Folding down the lift handle of an outdoor cabinet must lock it without a key, and this bolt does the catching, 8,000 a year. From the key's axis on the door's face, the lever brings a 4 mm catch pin to 33 mm up and 13 mm out, inside a hollow 10.4 mm wide and 20.5 mm high; the key turns a 22 mm cam, with a flat 6 mm below the axis, by 35 degrees either way, and a spring pushes the bolt up with about 4 N. The bolt slides between a floor 2 mm out and a ceiling 8 mm out, with walls 28.7 mm apart, and two rails 1.5 mm wide, 11.3 mm off centre, carry the ceiling on from 14 to 39 mm up; a pull of 150 N on the locked lever puts 172 N on the pin.

The bolt must give way to the pin on closing, hold it against a pull, and let go when the key turns in either direction.

It is a yoke round the cam, with a 3 mm bar resting on the flat. Turning the cam 35 degrees either way draws the bolt 4.2 mm. The nose hooks 3 mm over the pin, so it then clears by 1.2 mm. A ramp on the nose, at about 39 degrees to the door, lets the closing pin push the bolt back.

A pull on the nose alone would tip the bolt. Two horns therefore run under the rails to 6 mm past the pin, and the load falls between their supports. The bar beside the nose, 3 x 5.6 mm, twists most: 172 x 15 / 2 / 12 is some 107 MPa of shear, and zinc yields at about 125.

Die casting gives yoke, horns and nose in one shot. The space under the nose is open to the back, so no slide is needed.

The model, in CadQuery:

```python
"""Bolt. A yoke round the cam, with a ramped nose that hooks over the lever's catch pin.

The origin is on the door's face, 74 mm above the key's axis; y is up and z is out of the door.
"""

import cadquery as cq

DRAFT = 1
PLAY = 0.2
HANDLE_LENGTH = 267
CREST = 24.5
BASE_THICK = 2
PIN = 4
CATCH_PIN = (-41, 13)
DECK_UNDER = 8
KEY_Y = -74
CAM_R = 11
CAM_FLAT = 6
BOLT_WIDTH, BOLT_BAR, NOSE_WIDTH = 27.6, 3, 9.6
NOSE_Y, NOSE_Z = CATCH_PIN[0] - PIN / 2 - 0.3, CATCH_PIN[1] + PIN / 2
THROAT = [(NOSE_Y - 0.7, BASE_THICK), (NOSE_Y, NOSE_Z), (NOSE_Y + 3.3, NOSE_Z)]  # where the catch pin lies under the nose
HORN_WIDTH, HORN_LENGTH, HORN_END = 3.6, 23, CATCH_PIN[0] + 6  # the bolt's horns reach past the catch pin, so that a pull on the lever can't tip it
SPRING_Y = KEY_Y - CAM_FLAT - BOLT_BAR


def prism(length, width, height, corner=0, at=(0, 0, 0), draft=DRAFT):
    """A block that stands on `at`, or hangs from it if its height is negative, and narrows by the draft."""
    outline = cq.Sketch().rect(length, width)
    if corner:
        outline = outline.vertices().fillet(corner)
    block = cq.Workplane("XY").placeSketch(outline).extrude(abs(height), taper=draft)
    if height < 0:
        block = block.rotate((0, 0, 0), (1, 0, 0), 180)
    return block.translate(at)


def across(points, width):
    """An outline (y, z), extruded evenly about x = 0."""
    return cq.Workplane("YZ").polyline(points).close().extrude(width / 2, both=True)


height, window = DECK_UNDER - BASE_THICK - 2 * PLAY, 2 * CAM_R + 0.6
length = window + 2 * BOLT_BAR
nose = [(KEY_Y + 16, BASE_THICK), *THROAT, (NOSE_Y + 3.2, NOSE_Z + 0.8), (NOSE_Y - 1.5, NOSE_Z + 4.6), (NOSE_Y - 5, NOSE_Z + 4.6),
        (NOSE_Y - 5.4, BASE_THICK + 4), (KEY_Y + 16, BASE_THICK + 4)]
bolt = (
    across(nose, 2 * NOSE_WIDTH)
    .intersect(prism(NOSE_WIDTH, HANDLE_LENGTH, CREST))
    .union(prism(BOLT_WIDTH, length, height, 2, (0, SPRING_Y + length / 2, BASE_THICK)))
)
for side in (-1, 1):
    x = side * (BOLT_WIDTH - HORN_WIDTH) / 2
    bolt = bolt.union(prism(HORN_WIDTH, HORN_LENGTH, height, 1, (x, HORN_END - HORN_LENGTH / 2, BASE_THICK)))
bolt = bolt.cut(prism(window, window + 0.1, -height, 1, (0, SPRING_Y + length / 2, BASE_THICK + height)))

result = bolt
```
